Pressed on a 35 mm k5 shaft seat, this ring turns with a tractor's pinion shaft at up to 3,000 rpm and drives 14 rollers, each 12.8 mm in diameter and 14 mm long with 0.7 mm corners. The rollers run inside a 70.65 mm outer raceway with 0.05 mm of diametral clearance, and are centred in the 21 mm width. This ring alone must keep them square, and must pass 2 kN of thrust to their ends; the ring outside them has a 66.8 mm bore at its narrowest, and oil must get in between. The shaft's shoulder is 44 mm across with an R1.5 fillet, and either face may sit against it. The radial load is 10 kN, with shocks of 30 kN that put up to 10.7 kN on one roller. Yearly need: 50,000.

The raceway follows from the neighbours: 70.65 − 2 × 12.8 − 0.05 = 45 mm. That leaves 5 mm of wall over the shaft. The ring is 100Cr6, turned from tube and hardened through, with bore, faces, raceway and ribs ground afterwards.

Two ribs 50.4 mm across form a channel 14.04 mm wide, so the rollers have 0.04 mm of end play and cannot skew far. The ribs stand 2.7 mm high, and flat meets flat over 1.8 mm. An 8.2 mm opening is left outside them for oil. Their faces lean back 0.25° and have 0.15 mm chamfers, so that no roller end runs on a sharp edge.

A relief 1 mm wide and 0.3 mm deep at each rib's root gives the wheel its run-out and leaves 12.04 mm of raceway. Chamfers of 1.6 mm at the bore clear the shaft's fillet at either end.

CAD program (CadQuery, mm):

```python
"""Inner ring."""

import math
import cadquery as cq

BORE = 35  # for a shaft seat 35 k5
WIDTH = 21
BORE_CHAMFER = 1.6
ROLLER_L = 14
ROLLER_CORNER = 0.7
INNER_RACE = 45
END_PLAY = 0.04  # of the rollers between the inner ribs
INNER_RIB = 50.4
INNER_RIB_CHAMFER = 0.2
RIB_EDGE = 0.15  # chamfer of each rib on the rollers' side
LAYBACK = 0.25  # degrees; the ribs lean away from the roller ends, so that oil is drawn in
RELIEF_W, RELIEF_R = 1, 0.5  # grinding relief at each rib, with a ramp of 45 degrees
RIB_W = (WIDTH - ROLLER_L - END_PLAY) / 2


def corner(r, z):
    """The corner of a half section at the given radius and height."""
    return cq.selectors.NearestToPointSelector((r, z, 0))


def rib_width(height):
    """A rib's width at this height over its raceway. It is RIB_W where the roller's end bears."""
    return RIB_W - (height - ROLLER_CORNER) * math.tan(math.radians(LAYBACK))


bore, race, rib = BORE / 2, INNER_RACE / 2, INNER_RIB / 2
tip, root = (rib, rib_width(rib - race)), (race - RELIEF_W, rib_width(-RELIEF_W))
section = (
    cq.Sketch()
    .polygon([
        (bore, 0), (rib, 0), tip, root, (race, RIB_W + RELIEF_W),
        (race, WIDTH / 2), (bore, WIDTH / 2), (bore, 0),
    ])
    .vertices(corner(*root)).fillet(RELIEF_R).reset()
    .vertices(corner(*tip)).chamfer(RIB_EDGE).reset()
    .vertices(corner(bore, 0)).chamfer(BORE_CHAMFER).reset()
    .vertices(corner(rib, 0)).chamfer(INNER_RIB_CHAMFER).reset()
)
ring = (
    cq.Workplane("XZ")
    .placeSketch(section)
    .revolve(360, (0, 0, 0), (0, 1, 0))
    .mirror("XY", (0, 0, WIDTH / 2), union=True)  # the second rib
)

result = ring
```
